In a robot's forearm a hollow shaft passes motion to the wrist, and this gear drives that shaft. The shaft is 40 mm in diameter and has a 6 mm key. Distances run from the motor plate's face: the shaft begins at 7 mm, and the inner ring of its 40 x 62 mm ball bearing at 37 mm. The outer ring begins there too, in another gear that turns separately. A 31-tooth pinion of module 2 spans 6 to 26 mm, 114 mm from the shaft's axis. The gear carries up to 64 N m both ways at up to 600 rpm, in oil. One goes into each of 100 robots a year, and play here shows at the tool.

With module 2 and 114 mm between centres, the two gears share 2 × 114 / 2 = 114 teeth. The pinion has 31, so this one gets 83, with a pitch diameter of 166 mm.

At 64 N m the tooth force is 64 / 0.083 = 770 N. A 16 mm face then sees under 60 MPa at the root, and it lies wholly within the pinion's width. The steel is 16MnCr5, hobbed, case-hardened and ground like a gear that must keep its small backlash for years.

The bore is 0.06 mm under 40, so the wheel is shrunk on and cannot rock when the drive reverses. A keyway backs up the shrink fit.

A 56 mm hub fills the space up to the bearing and gives the bore 30 mm of length. Its last 2 mm are turned down to 48 mm, so it touches only the inner ring and clears the outer ring and the gear around it.

CAD program (build123d, mm):

```python
"""Axis 5 wheel. z runs along the shaft, and the motor plate's face lies at z = 95."""

import math
from collections import namedtuple
from build123d import *

PITCH = {3: 0.5, 4: 0.7, 5: 0.8, 6: 1, 8: 1.25, 10: 1.5, 12: 1.75, 13.16: 1.337, 16: 2, 20: 2.5}
KEY = {14: (5, 2.3), 17: (5, 2.3), 20: (6, 2.8), 24: (8, 3.3), 32: (10, 3.3), 40: (6, 2.8), 42: (12, 3.3)}  # DIN 6885 width, depth in the hub; the thin-walled 40 takes the key of a 20
LEAD_IN = 0.5
PRESS = 0.03
REAR_MODULE = 2
WHEEL_5 = 83
BACKLASH = 0.12
SHAFT_5_BACK = 102
Z = Vector(0, 0, 1)
HERE = Location()
Cut = namedtuple("Cut", "kind place d depth cored pitch")
Turned = namedtuple("Turned", "profile cuts teeth", defaults=[(), None])
Teeth = namedtuple("Teeth", "module count z0 z1 backlash", defaults=[BACKLASH])


def up(z):
    return Pos(0, 0, z)


def polar(r, angle, z=0):
    return Pos(r * math.cos(math.radians(angle)), r * math.sin(math.radians(angle)), z)


def rect(x0, x1, y0, y1, r=0):
    return [(x0, y0, r), (x1, y0, r), (x1, y1, r), (x0, y1, r)]


def centred(w, h, r=0):
    return rect(-w / 2, w / 2, -h / 2, h / 2, r)


def hexagon(flats):
    return [tuple(polar(flats / math.sqrt(3), a).position)[:2] for a in range(0, 360, 60)]


def outline(corners, on=HERE):
    """A sketch through corners (x, y), or (x, y, radius) where they are round."""
    turns = []
    for a, b, c in zip(corners[-1:] + corners[:-1], corners, corners[1:] + corners[:1]):
        p = Vector(*b[:2])
        if b[2:] and b[2]:
            u, v = (Vector(*a[:2]) - p).normalized(), (Vector(*c[:2]) - p).normalized()
            half = math.acos(u.dot(v)) / 2
            turns.append((p + u * (b[2] / math.tan(half)), p + (u + v).normalized() * (b[2] / math.sin(half) - b[2]), p + v * (b[2] / math.tan(half))))
        else:
            turns.append((p,))
    edges = []
    for this, following in zip(turns, turns[1:] + turns[:1]):
        edges += [Edge.make_three_point_arc(*this)] if len(this) > 1 else []
        edges += [Edge.make_line(this[-1], following[0])] if (this[-1] - following[0]).length > 1e-6 else []
    return Face(Wire(edges)).moved(on)


def prism(corners, z0, z1, on=HERE):
    return Solid.extrude(outline(corners, up(z0)), Z * (z1 - z0)).moved(on)


def half_section(profile):
    """The sketch of a round piece, through (diameter, z) or (diameter, z, corner radius)."""
    return outline([(d / 2, *rest) for d, *rest in profile], Plane.XZ.location)


def spun(profile, on=HERE):
    return Solid.revolve(half_section(profile), 360, Axis.Z).moved(on)


def rod(d, z0, z1, on=HERE, d1=None):
    return spun([(0, z0), (d, z0), (d1 or d, z1), (0, z1)], on)


def stepped(z0, outside, inside=None, chamfer=LEAD_IN):
    """A turned profile from z0 on, by steps (diameter, up to z) or cones (diameter, up to z, diameter there), its edges chamfered."""
    def run(steps):
        starts = [z0] + [s[1] for s in steps]
        return [p for s, z in zip(steps, starts) for p in (Vector(s[0] / 2, z), Vector((s[2] if s[2:] else s[0]) / 2, s[1]))]

    corners = run(outside) + run(inside or [(0, outside[-1][1])])[::-1]
    corners = [p for p, q in zip(corners, corners[1:] + corners[:1]) if (p - q).length > 1e-6]
    profile = []
    for a, b, c in zip(corners[-1:] + corners[:-1], corners, corners[1:] + corners[:1]):
        u, v, size = (b - a).normalized(), (c - b).normalized(), min(chamfer, 0.4 * (b - a).length, 0.4 * (c - b).length)
        profile += [b - u * size, b + v * size] if b.X and size > 0.1 and u.cross(v).Z > 0.99 else [b]
    return [(round(2 * p.X, 4), round(p.Y, 4)) for p in profile]


def cuts(kind, d, depth, places, above=0, cored=0, pitch=0):
    """Machined features, each down the z of its place, and begun so far above it.
    drill (through), blind, ream; tap (blind) and thread (through), coarse unless a pitch is given; sink (a flat counterbore); seat (a bore that fits) and spot (a round face),
    both from a cored diameter; face (an open face, d = length and width); keyseat (d = width and length); window (d = length, width and corner radius); keyway; hexagon and spigot (what is left standing)."""
    return [Cut(kind, p * up(above), d, depth + above, cored, pitch or PITCH.get(d)) for p in (places if isinstance(places, list) else [places])]


def lead_in(d):
    """The chamfer of a seat; the largest let an O-ring in."""
    return 3 * LEAD_IN if d > 250 else LEAD_IN


def cutter(cut):
    kind, place, d, depth, _, pitch = cut
    if kind == "tap":
        core, floor = d - pitch, -depth - 2 * pitch
        return spun([(0, floor), (core, floor), (core, -depth), (d, -depth), (d, 0), (0, 0)], place)
    if kind == "blind":
        return spun([(0, -depth - 0.3 * d), (d, -depth), (d, 0), (0, 0)], place)
    if kind == "seat":
        return spun([(0, -depth), (d, -depth), (d, -lead_in(d)), (d + 2 * lead_in(d), 0), (0, 0)], place)
    if kind in ("face", "window"):
        return prism(centred(*d), -depth, 0, place)
    if kind == "keyseat":
        return prism(centred(d[1], d[0], d[0] / 2), -depth, 0, place)
    if kind == "keyway":
        return prism(rect(0, d / 2 + KEY[d][1], -KEY[d][0] / 2, KEY[d][0] / 2), -depth, 0, place)
    if kind == "hexagon":
        return rod(1.3 * d, -depth, 0, place).cut(prism(hexagon(d), -depth, 0, place))
    if kind == "spigot":
        return spun([(d, -depth), (2 * d, -depth), (2 * d, 0), (d - 2 * LEAD_IN, 0), (d, -LEAD_IN)], place)
    return rod(d, -depth, 0, place)


def machine(features):
    """Takes the features from the part that is being built, like ones together."""
    for like in dict.fromkeys((c.kind, c.d) for c in features):
        add([cutter(c) for c in features if (c.kind, c.d) == like], mode=Mode.SUBTRACT)


def tooth_flank(module, count, backlash):
    """Radius and half angle of a 20 degree involute tooth: at its root, and at the foot, middle and tip of its flank."""
    pitch, angle = module * count / 2, math.radians(20)
    base, root, tip = pitch * math.cos(angle), pitch - 1.25 * module, pitch + module

    def half(r):
        roll = math.acos(min(base / r, 1))
        return (math.pi * module / 2 - backlash) / (2 * pitch) + math.tan(angle) - angle - math.tan(roll) + roll

    foot = max(base, root)
    return [(r, half(r)) for r in (root, foot, (foot + tip) / 2, tip)]


def gear_outline(module, count, z, backlash):
    flank, edges = tooth_flank(module, count, backlash), []
    for k in range(count):
        rise, fall, following = ([polar(r, 360 * n / count + side * math.degrees(a), z).position for r, a in flank] for n, side in ((k, -1), (k, 1), (k + 1, -1)))
        edges += [Edge.make_three_point_arc(*rise[1:]), Edge.make_line(rise[3], fall[3]), Edge.make_three_point_arc(*fall[:0:-1]), Edge.make_line(fall[0], following[0])]
        edges += [Edge.make_line(*side[:2]) for side in (rise, fall) if flank[1][0] > flank[0][0]]
    return Face(Wire(edges))


WHEEL_BACK = 132
AXIS_5_WHEEL = Turned(stepped(SHAFT_5_BACK, [(REAR_MODULE * (WHEEL_5 + 2), 118), (56, WHEEL_BACK - 2), (48, WHEEL_BACK)], [(40 - 2 * PRESS, WHEEL_BACK)]),
                      cuts("keyway", 40, WHEEL_BACK - SHAFT_5_BACK, up(WHEEL_BACK)), Teeth(REAR_MODULE, WHEEL_5, SHAFT_5_BACK, 118))
piece = AXIS_5_WHEEL

with BuildPart() as part:
    revolve(half_section(piece.profile), Axis.Z)
    machine(piece.cuts)
    if piece.teeth:
        module, count, z0, z1, backlash = piece.teeth
        gaps = Face(Wire.make_circle(module * (count / 2 + 2), Plane.XY.offset(z0)), [gear_outline(module, count, z0, backlash).outer_wire()])
        extrude(gaps, z1 - z0, dir=Z, mode=Mode.SUBTRACT)

result = part.part
```
